This is the side wall of a low towing vehicle, on its battery drawer's side. Measured from mid-length and the floor, the drawer's door is 298 wide and stands from 56 to 261 mm high. The deck rests at 287 out to ±425, the end covers at 273 from ±440 to ±687. Cross plates 8 mm thick meet the wall with 16 mm tabs at ±330 and ±438 (204 high) and ±588 and ±642 (108 high). Upright 2 mm sheets meet it at ±151 (16 mm tabs, 80 and 230 high) and ±659 (210 and 246 high). Drive wheels of 150 mm stand inside at ±375. Caster wheels, 75 mm high, swing 54 mm about ±608 and pass up to 9 mm beyond the wall. Key bushes of 36 mm sit at ±192, 148 high. At ±210 a 16 mm wide tab brings 1 kN of tow force along the wall, just under the deck. M8 eye bolts come down through the deck at ±402, and M5 clinch nuts hold the end covers at ±462 and ±668, all 19 mm in from the wall's outer face. On the inside, skid pucks hang on one M4 screw each at ±228 and ±513, 54 high, and cable tie saddles on two each at ±193 and ±349, 243 and 267 high. Carts scrape it, and it is wiped daily. 120 a year.

Scrapes and wiping rule out paint, so the wall is bare 304, 3 mm thick. One laser-cut blank carries every slot, so the cross plates' tabs set the hull square for welding.

Flanges 30 mm wide are bent inward at the top, at 287 for the deck and 273 for the end covers. A 4 mm relief separates the two levels. The tow tab enters a notch in the deck flange, which takes its 1 kN.

The door opening is 300 × 207, which leaves 1 mm all round. Over the casters the edge rises to 100 mm, since their wheels pass through the wall's plane. Arches from 264 to 452 at the top open onto the drive wheels. Between them narrow legs reach down to 38 mm. Screws are countersunk from outside, so no head catches a cart.

The model, in CadQuery:

```python
"""Door wall."""

import cadquery as cq

THIN, SHEET, PLATE, THICK = 2, 3, 6, 8
CLEAR = {3: 3.4, 4: 4.5, 5: 5.5, 6: 6.6, 8: 9}
SUNK_HEAD = {4: 8.96, 6: 13.44}  # ISO 10642
CLINCH = {4: 5.4, 5: 6.4}  # holes for clinch nuts
WIDTH, HEIGHT = 410, 290
HALF = WIDTH / 2
FLANGE_EDGE = HALF - 30
DECK_Z = HEIGHT - SHEET
PANEL_TOP = 275
PANEL_Z = PANEL_TOP - THIN
STEP_Y, RELIEF = 440, 4
NOSE_Y, FRONT_Y = 687, 660
SKIRT_Z, ARCH_Z, CASTER_CUT_Z = 38, 152, 100
SKIRT_Y, ARCH_Y, LEG_Y, LEG_TOP_Y = 250, (264, 452), (496, 530), 540
CHIN_Z = (160, 195)
EYE_X = 186
EYE_Y = 402
PUCK_Z = 54
PUCK_YS = (228, 513)
BAY_HALF, BAY_FLOOR, DOOR_TOP = 150, 55, 262
SADDLE_YS = (193, 349)
SADDLE_Z = 255
SADDLE_SCREWS = 24
BRIDGE_Z = 200
CASTER_TOP = 104
TAB, TAB_PLAY = 16, 0.2  # tabs set the cross members in the walls; they are plug welded and ground flush
BRIDGE_TAB_YS, CASTER_TAB_YS, FRONT_TAB_ZS, TUNNEL_TAB_ZS = (330, 438), (588, 642), (210, 246), (80, 230)
PANEL_SCREWS = [(side * EYE_X, y) for side in (-1, 1) for y in (462, 668)]
KEY_Y = 192
KEY_Z = 148
KEY_BUSH_D = 36
PIN_Y = 210


def mirrored(half):
    """An outline that is symmetric about its second axis, from its right half."""
    return [*half, *((-u, *rest) for u, *rest in reversed(half))]


def flange(reach, top, start, end, t=SHEET):
    """A flange of sheet t thick with a square bend, from y = start to y = end."""
    return (
        cq.Workplane("XZ", origin=(0, end, 0))
        .moveTo(reach, top)
        .lineTo(2 * t, top)
        .tangentArcPoint((0, top - 2 * t), relative=False)
        .lineTo(0, top - 3 * t)
        .lineTo(t, top - 3 * t)
        .lineTo(t, top - 2 * t)
        .tangentArcPoint((2 * t, top - t), relative=False)
        .lineTo(reach, top - t)
        .close()
        .extrude(end - start)
    )


def slots(tab, depth, spots, plane):
    """Openings for tabs of this section."""
    return plane.pushPoints(spots).rect(tab[0] + TAB_PLAY, tab[1] + TAB_PLAY).extrude(depth)


def level(z):
    return cq.Workplane("XY", origin=(0, 0, z))


SADDLE_HOLES = [(y, SADDLE_Z + side * SADDLE_SCREWS / 2) for y in SADDLE_YS for side in (-1, 1)]


def side_wall():
    """Outer face at x = 0, flanges toward +x."""
    high, low = DECK_Z - 2 * SHEET, PANEL_Z - 2 * SHEET
    deck_end, reach = STEP_Y - RELIEF, HALF - FLANGE_EDGE
    edge = [(SKIRT_Y, SKIRT_Z, 12), (ARCH_Y[0], ARCH_Z, 15), (ARCH_Y[1], ARCH_Z, 15), (LEG_Y[0], SKIRT_Z, 10), (LEG_Y[1], SKIRT_Z, 10),
            (LEG_TOP_Y, CASTER_CUT_Z, 8), (FRONT_Y, CASTER_CUT_Z), (FRONT_Y, CHIN_Z[0], 10), (NOSE_Y, CHIN_Z[1], 10), (NOSE_Y, low),
            (STEP_Y, low), (STEP_Y, low - RELIEF, 1.9), (deck_end, low - RELIEF, 1.9), (deck_end, high)]
    corners = mirrored(edge)
    wall = cq.Workplane("YZ").polyline([c[:2] for c in corners]).close().extrude(SHEET)
    for y, z, *radius in corners:
        if radius:
            wall = wall.edges(cq.selectors.NearestToPointSelector((SHEET / 2, y, z))).fillet(radius[0])

    for top, start, end in ((DECK_Z, -deck_end, deck_end), (PANEL_Z, STEP_Y, NOSE_Y), (PANEL_Z, -NOSE_Y, -STEP_Y)):
        wall = wall.union(flange(reach, top, start, end))

    eyes = [(HALF - EYE_X, side * EYE_Y) for side in (-1, 1)]
    wall = wall.cut(level(DECK_Z).pushPoints(eyes).circle(CLEAR[8] / 2).extrude(-SHEET))
    panel_nuts = [(HALF - EYE_X, y if x > 0 else -y) for x, y in PANEL_SCREWS]
    wall = wall.cut(level(PANEL_Z).pushPoints(panel_nuts).circle(CLINCH[5] / 2).extrude(-SHEET))

    thick_tabs = [(y, z + THICK / 2) for ys, z in ((BRIDGE_TAB_YS, BRIDGE_Z), (CASTER_TAB_YS, CASTER_TOP)) for y in ys]
    wall = wall.cut(slots((TAB, THICK), SHEET, mirrored(thick_tabs), cq.Workplane("YZ")))
    thin_tabs = ((BAY_HALF + THIN - SHEET / 2, TUNNEL_TAB_ZS), (FRONT_Y - SHEET / 2, FRONT_TAB_ZS))  # each lies against its slot's outer flank
    wall = wall.cut(slots((SHEET, TAB), SHEET, mirrored([(y, z) for y, zs in thin_tabs for z in zs]), cq.Workplane("YZ")))
    wall = wall.cut(slots((2 * PLATE, TAB), -SHEET, [(reach, -PIN_Y), (reach, PIN_Y)], level(DECK_Z)))

    keys = [(side * KEY_Y, KEY_Z) for side in (-1, 1)]
    wall = wall.cut(cq.Workplane("YZ").pushPoints(keys).circle((KEY_BUSH_D + 0.3) / 2).extrude(SHEET))

    outer_face = cq.Workplane(cq.Plane(origin=(0, 0, 0), xDir=(0, -1, 0), normal=(-1, 0, 0)))
    return (
        wall.copyWorkplane(outer_face)
        .pushPoints(mirrored([*((y, PUCK_Z) for y in PUCK_YS), *SADDLE_HOLES]))
        .cskHole(CLEAR[4], SUNK_HEAD[4], 90, depth=SHEET)
    )


door = (
    cq.Workplane("YZ", origin=(0, 0, (DOOR_TOP + BAY_FLOOR) / 2))
    .rect(2 * BAY_HALF, DOOR_TOP - BAY_FLOOR)
    .extrude(SHEET)
    .edges("|X")
    .fillet(1.5)
)

result = side_wall().cut(door)
```
